A pawl holds a drone's 30 kg canister and swings aside to drop it. This part is the pawl's pivot. Count from the outer face of the fixed wall:

- 0 to 6 mm: aluminium wall with a 6.00 mm hole;
- 6 to 16.4 mm: space for the pawl, which is 10 mm wide and has a lined bush of 5.99 mm bore;
- 16.4 to 22.4 mm: removable cover with a 6.00 mm hole.

The pivot must stay in the wall when the cover is taken off, and must not work its way inward. Nothing may stand out beyond the cover. The worst load is 2.4 kN across the pivot, spread over the pawl's width. Rain and dust reach it. The pawl has to swing freely every time, because a stuck one keeps the canister aboard. One aircraft uses one; 120 are needed a year.

Two fits on one 6 mm pin settle its form: tight in the wall, free in the bush and the cover. I turn it from 420 stainless, harden it to 48 HRC and grind both diameters.

The first 5.5 mm are 6.02 mm across and press into the wall. The rest is 5.97 mm, which leaves 0.02 mm in the bush and 0.03 mm in the cover, so the cover slides on and off by hand. A head 8 mm across and 1.5 mm thick stops the pin from moving inward. The shank is 22 mm long and ends 0.4 mm inside the cover's face, with a small chamfer to lead it in.

Taken as a beam between the middles of wall and cover, the pin sees 2,400 / 2 x 5.7 = 6.8 N m. On a modulus of 20.9 mm3 that is about 325 MPa. Hardened 420 carries this with ample reserve, and its hard surface suits the lined bush.

The part in CadQuery (millimetres):

```python
"""Pawl pin. z = 0 under its head; it is pressed into the body's wall."""

import cadquery as cq

LEAD_IN = 0.5
PIN_PLAY = 0.03
PAWL_PIN = 6
PAWL_PIN_L, PAWL_PIN_HEAD = 22, (8, 1.5)  # its journal is ground under size for the bush, which closes to 5.99 when pressed in
LATCH_WALL = 6
PIN_FIT = 0.02

(head, high), tight, journal = PAWL_PIN_HEAD, (PAWL_PIN + PIN_FIT) / 2, (PAWL_PIN - PIN_PLAY) / 2

result = (
    cq.Workplane("XZ")
    .polyline([(0, -high), (head / 2, -high), (head / 2, 0), (tight, 0), (tight, LATCH_WALL - LEAD_IN), (journal, LATCH_WALL - LEAD_IN), (journal, PAWL_PIN_L - LEAD_IN),
               (journal - LEAD_IN, PAWL_PIN_L), (0, PAWL_PIN_L)])
    .close()
    .revolve(360, (0, 0), (0, 1))
)
```
